- Houses the piston of a pneumatic clamp and bolts it to a fixture. Depths run from the front face.
- Rod cover: 28.4 mm flange from 4.5 to 12 mm, then 24.9 mm to 25.1 mm deep, with an O-ring at 15.5 mm that seals in the bore. An M30 x 1 ring, 3.5 mm thick, holds it from 1 mm deep. An M4 x 6 cone-point screw bears on it at 9 mm, from the port side.
- Piston: 25 mm guide ring; its seal, 26.0 mm when free, enters from the front. It stops at 80 mm. Over the stroke its seal and guide ring run between 38 and 74.5 mm.
- Air enters at 28.6 to 33.1 mm and 76 to 80 mm, through M5 fittings with 8 mm hexagons, on one side.
- Fixture, both ends: two M6 screws 40 mm apart on a diagonal; a 3.3 mm locating hole, 3 mm deep, 16 mm along it and 8 mm across.
- Switch rail: M2.5 at 18 and 76 mm.
- 1.0 MPa, proof 1.5. Room: 46 mm square, 92 mm long.
- 4,000 a year.

The fixture's screws sit 20 mm from the axis, outside the bore, so the body is a 40 mm square with its corners cut to a 52 mm circle. That leaves at least 2.8 mm outside each M6 thread. It is sawn from solid 6063-T6 extrusion, 83 mm long, and bored blind in one chucking. The 3 mm floor sees about 22 MPa at proof.

The free seal is larger than the bore. Lead-in, front gallery and rear relief are therefore 26.6 mm wide with 20° ramps, and the seal meets no sharp edge. The ports lie 32 and 78 mm deep, each with a 2 mm airway. The rear one is 5 mm from the end, which keeps the fitting's hexagon, 9.2 mm over its corners, inside the body. The bore is honed and hard anodised for the sliding rings.

The part in CadQuery (millimetres):

```python
"""Body."""

import math
import cadquery as cq

BORE = 25
TAP_DRILL = {2.5: 2.05, 4: 3.3, 5: 4.2, 6: 5, 8: 6.8}
DRILL_POINT = 140
SINK = 0.2  # a countersink stands this far outside its thread
EDGE = 0.3  # chamfer round both end faces
BODY_W = 40
BODY_L = 83
CORNER_D = 52
FLOOR_T = 3  # closed rear end
FLOOR_Z = FLOOR_T - BODY_L
NUT_D = 30
NUT_THREAD_L = 4.5
NUT_RELIEF_D, NUT_RELIEF_W = 30.4, 1.5
SEAT_D, SEAT_Z, SEAT_LEAD = 28.5, -12, 0.3  # seat of the cover's flange
RELIEF_D, RELIEF_RAMP = 26.6, 2.2  # the bore's lead-in and reliefs: 0.6 over the free piston seal, with 20 degree ramps
GALLERY_W = 5  # relief at the front airway, whose edge the piston seal passes without touching
RUN_OUT_W = 2.5  # relief at the floor, where the hone runs out and the rear airway enters
MOUNT_M, MOUNT_SPAN, MOUNT_ANGLE = 6, 40, 135  # two M6 holes on a diagonal, for the fixture's screws
MOUNT_DEPTH = 10  # tapped from both ends
DOWEL_D, DOWEL_DEPTH = 3.3, 3  # locating hole for the fixture's pin
DOWEL_ALONG, DOWEL_ACROSS = 16, 8  # measured along and across the mounting diagonal
PORT_M = 5  # M5 x 0.8 air ports, under the fittings
PORT_Y = 5.5
PORT_ZS = (-32, 5 - BODY_L)
PORT_DEPTH, PORT_DRILL_DEPTH = 5, 6.3
AIRWAY_D, AIRWAY_L = 2, 10.5  # from each port into its chamber
LOCK_M = 4
LOCK_Z = -9
RAIL_M, RAIL_ZS = 2.5, (-18, -76)  # holes in the underside for a switch rail
RAIL_DEPTH, RAIL_DRILL_DEPTH = 4, 5.2


def polar(r, angle):
    return r * math.cos(math.radians(angle)), r * math.sin(math.radians(angle))


def on_port_side(r, z, y=0):
    """A place at r from the axis toward the port face, its own z pointing outward."""
    return cq.Location((-r, y, z), (0, 1, 0), -90)


MOUNT_XYS = [polar(MOUNT_SPAN / 2, MOUNT_ANGLE + turn) for turn in (0, 180)]
DOWEL_XY = polar(math.hypot(DOWEL_ALONG, DOWEL_ACROSS), MOUNT_ANGLE - math.degrees(math.atan2(DOWEL_ACROSS, DOWEL_ALONG)))


def revolved(points):
    """A round feature about the z axis, from its corners as (diameter, z)."""
    return cq.Workplane("XZ").polyline([(d / 2, z) for d, z in points]).close().revolve(360, (0, 0, 0), (0, 1, 0))


def point_length(d):
    return d / 2 / math.tan(math.radians(DRILL_POINT / 2))


def drilled_hole(d, depth):
    """A blind hole with its drill point, down from z = 0."""
    return revolved([(0, 0), (d, 0), (d, -depth), (0, -depth - point_length(d))])


def tapped_hole(m, depth, drill_depth):
    """A countersunk thread and the tap drill's hole under it, down from z = 0."""
    thread = revolved([(0, 0), (m + 2 * SINK, 0), (m, -SINK), (m, -depth), (0, -depth)])
    return thread.union(drilled_hole(TAP_DRILL[m], drill_depth))


def bore_outline():
    """The cylinder bore from its lead-in to the floor, as (diameter, z)."""
    near, far, run_out = PORT_ZS[0] + GALLERY_W / 2, PORT_ZS[0] - GALLERY_W / 2, FLOOR_Z + RUN_OUT_W
    return [(RELIEF_D, SEAT_Z), (BORE, SEAT_Z - RELIEF_RAMP), (BORE, near + RELIEF_RAMP), (RELIEF_D, near), (RELIEF_D, far), (BORE, far - RELIEF_RAMP),
            (BORE, run_out + RELIEF_RAMP), (RELIEF_D, run_out), (RELIEF_D, FLOOR_Z)]


body = (
    cq.Workplane("XY")
    .rect(BODY_W, BODY_W)
    .extrude(-BODY_L)
    .intersect(cq.Workplane("XY").circle(CORNER_D / 2).extrude(-BODY_L))
    .faces("|Z")
    .edges()
    .chamfer(EDGE)
)

# Thread of the ring nut, its relief, the cover's seat and the blind bore
relief_end = -NUT_THREAD_L - NUT_RELIEF_W
body = body.cut(revolved([
    (0, 0), (NUT_D + 2 * SINK, 0), (NUT_D, -SINK), (NUT_D, -NUT_THREAD_L), (NUT_RELIEF_D, -NUT_THREAD_L), (NUT_RELIEF_D, relief_end),
    (SEAT_D + 2 * SEAT_LEAD, relief_end), (SEAT_D, relief_end - SEAT_LEAD), (SEAT_D, SEAT_Z), *bore_outline(), (0, FLOOR_Z)]))

# Mounting and locating holes in both ends
mount_hole = tapped_hole(MOUNT_M, MOUNT_DEPTH, BODY_L / 2 + 1).val()
dowel_hole = drilled_hole(DOWEL_D, DOWEL_DEPTH).union(
    revolved([(0, 0), (DOWEL_D + 2 * SINK, 0), (DOWEL_D, -SINK), (0, -SINK)])).val()
for z, turn in ((0, 0), (-BODY_L, 180)):
    for x, y in MOUNT_XYS:
        body = body.cut(cq.Workplane(obj=mount_hole.moved(cq.Location((x, y, z), (1, 0, 0), turn))))
    body = body.cut(cq.Workplane(obj=dowel_hole.moved(cq.Location((*DOWEL_XY, z), (1, 0, 0), turn))))

# Port face: two ports with their airways, and the set screw
port = tapped_hole(PORT_M, PORT_DEPTH, PORT_DRILL_DEPTH).union(
    cq.Workplane("XY").circle(AIRWAY_D / 2).extrude(-AIRWAY_L)).val()
for z in PORT_ZS:
    body = body.cut(cq.Workplane(obj=port.moved(on_port_side(BODY_W / 2, z, PORT_Y))))
lock_hole = tapped_hole(LOCK_M, (BODY_W - BORE) / 2, (BODY_W - BORE) / 2).val()
body = body.cut(cq.Workplane(obj=lock_hole.moved(on_port_side(BODY_W / 2, LOCK_Z))))

# Underside
rail_hole = tapped_hole(RAIL_M, RAIL_DEPTH, RAIL_DRILL_DEPTH).val()
for z in RAIL_ZS:
    body = body.cut(cq.Workplane(obj=rail_hole.moved(cq.Location((0, -BODY_W / 2, z), (1, 0, 0), 90))))

result = body
```
